- Splits one air line between four grippers on a robot tool; 100 a year.
- It sits on a 25 mm square rail that runs along Y. Datum: middle of the rail's top face, X across the rail, Z up. The rail's outer side (X = -12.5) has a 6 mm slot at Z = -12.5 that takes an M5 nut.
- Inlet: a G1/8 fitting with a 5.5 mm stud and a 14.5 mm round body, coming from -X.
- Outlets: four M5 fittings with 4 mm studs, 10 mm hexagons and 2.5 mm bores, two facing +Y and two facing -Y.
- Air up to 7 bar.
- Room: X from -40 to 15, 40 mm along Y, and 20 mm above the rail.

One straight gallery can feed everything, so the body is a plain block, 35 x 20 x 15 mm. The gallery is drilled from the inlet end, 6 mm wide and 30.5 mm deep. It ends 4.5 mm short of the far face and needs no plug. Its 28 mm² exceeds the 20 mm² of the four outlet bores, so it doesn't throttle them.

Two pairs of M5 ports meet it from the sides, 14 mm apart, which leaves room between the 10 mm hexagons. Around the G1/8 thread the thinnest wall is 2.6 mm; 7 bar stresses it by only about 1.3 MPa.

A 5 mm tab reaches 20 mm down the rail's outer side, where one M5 screw finds the slot. The block's underside on the rail and the tab against its side keep it from turning.

It is milled from 6061-T6, outline and tab from below, then drilled and tapped from three sides.

CAD program (build123d, mm):

```python
"""Manifold."""

from build123d import *

SIDES = (-1, 1)
TAP_DRILL = {4: 3.3, 5: 4.2}
CLEARANCE = {3: 3.4, 4: 4.5, 5: 5.5, 6: 6.6}
RAIL = 25
MANIFOLD_L = 35
MANIFOLD_W = 20
MANIFOLD_H = 15
TAB_T, TAB_L, TAB_R = 5, 20, 4
OUTLETS_X = (-9.5, 4.5)
OUTLET_THREAD, GALLERY_D, GALLERY_L = 6, 6, 30.5
INLET_D = 9.728
INLET_THREAD = 7
INLET_DRILL_D = 8.8
INLET_DRILL = 8.5
INLET_X = RAIL / 2 - MANIFOLD_L


def facing(origin, normal):
    return Location(Plane(origin, z_dir=normal))


def tapped_hole(size, thread, drill):
    Hole(size / 2, thread)
    Hole(TAP_DRILL[size] / 2, drill)


H = RAIL / 2

with BuildPart() as manifold:
    with Locations((INLET_X, 0, 0)):
        Box(MANIFOLD_L, MANIFOLD_W, MANIFOLD_H, align=(Align.MIN, Align.CENTER, Align.MIN))
    with Locations((-H, 0, 0)):  # the tab lies on the rail's outer side
        Box(TAB_T, MANIFOLD_W, TAB_L, align=(Align.MAX, Align.CENTER, Align.MAX))
    fillet(manifold.edges().filter_by(Axis.X).group_by(Axis.Z)[0], TAB_R)
    with Locations(facing((-H, 0, -H), (1, 0, 0))):
        Hole(CLEARANCE[5] / 2)
    with Locations(facing((INLET_X, 0, MANIFOLD_H / 2), (-1, 0, 0))):
        Hole(INLET_D / 2, INLET_THREAD)
        Hole(INLET_DRILL_D / 2, INLET_DRILL)
        Hole(GALLERY_D / 2, GALLERY_L)
    with Locations(*[facing((x, side * MANIFOLD_W / 2, MANIFOLD_H / 2), (0, side, 0)) for x in OUTLETS_X for side in SIDES]):
        tapped_hole(5, OUTLET_THREAD, MANIFOLD_W / 2)

result = manifold.part
```
